A stage's moving table tells its sensors where it stands through this small part, screwed to the table's side by two M2 screws 8 mm apart, 10.5 mm above the middle of the sensors' slots. It must interrupt three slotted sensors, one at mid-travel and one 17.7 mm to each side that has to trip at 15.7 mm; their slots are 2 mm wide and end 5.5 mm out from the table's side, behind a case with a slit 1.5 mm high whose face stands 1 mm off that side. The fitter needs at least 0.5 mm of adjustment each way along the travel, there is no load beyond its own weight, and the yearly number is 600.

With the end beams at 17.7 mm and tripping due at 15.7 mm, the tab has to reach 2 mm each way from its middle, so it is 4 mm wide.

The tab stands out 4.9 mm. It enters the sensors' slots by 2.2 mm of their 2.8 mm depth and stops 0.6 mm short of the bottom.

Strip 0.5 mm thick suits both gaps: it leaves 0.5 mm to the case's face where the flag hangs down, and 0.5 mm above and below the tab in the slit. Stainless 304 needs no coating that would thicken it.

The screw plate is 14 x 6 mm. Its two holes are slots 2.4 mm wide that let the flag shift 0.6 mm each way, so both limits can be set evenly about the stroke.

The outline is laser cut, and one 90 degree bend of 0.5 mm inside radius forms the tab.

The model, in CadQuery:

```python
"""Sensor flag. Z = 0 lies on the table's side; the tab's middle plane is y = 0."""

import cadquery as cq

CLEAR = {2: 2.4, 2.5: 2.9, 3: 3.4, 4: 4.5}
FLAG_T, FLAG_BEND_R, FLAG_W, FLAG_TAB, FLAG_REACH = 0.5, 0.5, 14, 4, 4.9
FLAG_SCREW_Z = 23.5
FLAG_SCREW_PITCH = 8
FLAG_PLATE_H = 6
FLAG_R = 1
FLAG_SET = 0.6  # its slots let it be set so far each way, until both limits lie evenly about the stroke
SENSOR_Z = 13

screw_y, start = FLAG_SCREW_Z - SENSOR_Z, FLAG_T / 2 + FLAG_BEND_R
plate = (
    cq.Workplane("XY", origin=(0, screw_y, 0))
    .rect(FLAG_W, FLAG_PLATE_H)
    .extrude(FLAG_T)
    .edges("|Z")
    .fillet(FLAG_R)
    .rarray(FLAG_SCREW_PITCH, 1, 2, 1)
    .slot2D(2 * FLAG_SET + CLEAR[2], CLEAR[2])
    .cutThruAll()
)
tab = (
    cq.Workplane("YZ")
    .moveTo(screw_y, 0)
    .lineTo(start, 0)
    .tangentArcPoint((-FLAG_T / 2, FLAG_T + FLAG_BEND_R), relative=False)
    .lineTo(-FLAG_T / 2, FLAG_REACH)
    .lineTo(FLAG_T / 2, FLAG_REACH)
    .lineTo(FLAG_T / 2, FLAG_T + FLAG_BEND_R)
    .tangentArcPoint((start, FLAG_T), relative=False)
    .lineTo(screw_y, FLAG_T)
    .close()
    .extrude(FLAG_TAB / 2, both=True)
)

result = plate.union(tab)
```
